A camera watches parts on a moving belt. This piece carries the belt's upper run between its two rollers.

Datum: axis of the first roller; x along the belt, y from its middle, z up.

- Rollers are 50 mm in diameter, tapering to 49 mm over the last 60 mm at each end, and 700 mm apart. The belt is 606 mm wide and slides at 0.5 m/s.
- Two cross bars, 10 mm thick and 648 mm long, are centred at x 70 and 590, with their tops at z 20. M5 threads in their outer faces are at y ±220, z 0.
- The belt's lower run passes at z -25 and must not be touched.
- Load: 50 N spread over the surface. Sag up to 5 mm is within the camera's focus.
- No edge may catch the belt, and no coating may wear off onto it.

30 a year, indoors, with dust.

The belt rubs here all day, so the surface is bare 304 stainless, 1.2 mm thick, laser cut and folded. A painted sheet would shed its coat.

The sheet lies at z 24.8, 0.2 mm under the line between the rollers, so the belt rests on it without being lifted, save for the outer 30 mm at each side, where the rollers taper and the sheet stands up to 0.25 mm above their line. It is 606 mm wide and 532 mm long. All four edges turn down 34 mm, which stiffens it and turns rounded bends toward the belt. The flanges end at z -9, 16 mm above the lower run.

The end flanges fit over the outside of the cross bars, where two screws each hold them through 6.5 mm holes. The side flanges stop short at the ends to clear the bars. These notches leave cut edges under the belt at all four corners, 4.8 mm in from its sides, where square ones could catch it. So they are rounded to 0.5 mm, and polished before the bed is fitted. The notches reach 2.4 mm past the side bends and have 1 mm corners, so that the rounding runs unbroken from flange to flange.

Taken as a plate held at four edges, it sags about 3.3 mm under 50 N and its own weight: 0.0052 × 248 Pa × 0.53⁴ / 30.5 N m. That is inside the 5 mm allowed.

CAD program (FreeCAD, mm):

```python
"""Inspection bed, drawn upside down: the face under the belt is on z = 0 and the flanges rise from it.
The origin is the middle of that face, at x 330, y 0, z 24.8 from the first roller's axis."""

import FreeCAD as App
import Part
from FreeCAD import Vector

SKIN = 1.2
SCAN_RUN = 700
ROLLER_D = 50
BELT_W = 606
TIE, TIE_IN, TIE_BACK, BED_SCREWS = (10, 40), 70, 110, (-220, 220)


def block(w, length, z0, z1, radius):
    """A centred box, its two lower edges along y rounded."""
    box = Part.makeBox(w, length, z1 - z0, Vector(-w / 2, -length / 2, z0))
    edges = [e for e in box.Edges
             if abs(e.CenterOfMass.z - z0) < 1e-3 and abs(abs(e.CenterOfMass.x) - w / 2) < 1e-3]
    return box.makeFillet(radius, edges)


def channel(w, length, depth, t):
    """A sheet along y with both long edges folded up, w x depth outside, with an inside radius of one thickness."""
    return block(w, length, 0, depth, 2 * t).cut(block(w - 2 * t, length, t, depth, t))


def tie_places(run):
    return TIE_IN, run - TIE_BACK


BED_TOP = ROLLER_D / 2 - 0.2
run = SCAN_RUN

first, last = tie_places(run)
bed_l = last - first + TIE[0] + 2 * SKIN

# the side flanges stop short of the ties
notch_x = (last - first + TIE[0]) / 2 - (2 * TIE[0] + 4) / 2
notch_y = BELT_W / 2 - 4 * SKIN
ends = channel(bed_l, 2 * notch_y, 34, SKIN)
sides = channel(BELT_W, 2 * notch_x, 34, SKIN).rotated(Vector(0, 0, 0), Vector(0, 0, 1), 90)
bed = ends.fuse(sides).removeSplitter()

# the upright edge in each notch's corner
corners = [e for e in bed.Edges if abs(e.CenterOfMass.z - SKIN / 2) < 1e-3]
bed = bed.makeFillet(1, corners)

for y in BED_SCREWS:
    bed = bed.cut(Part.makeCylinder(6.5 / 2, 2 * run, Vector(-run, y, BED_TOP), Vector(1, 0, 0)))

# from each notch's corner along its whole edge under the belt; polished
arcs = [e for e in bed.Edges if isinstance(e.Curve, Part.Circle) and abs(e.CenterOfMass.z) < 1e-3]
bed = bed.makeFillet(0.5, arcs)

result = bed
Part.show(result)
```
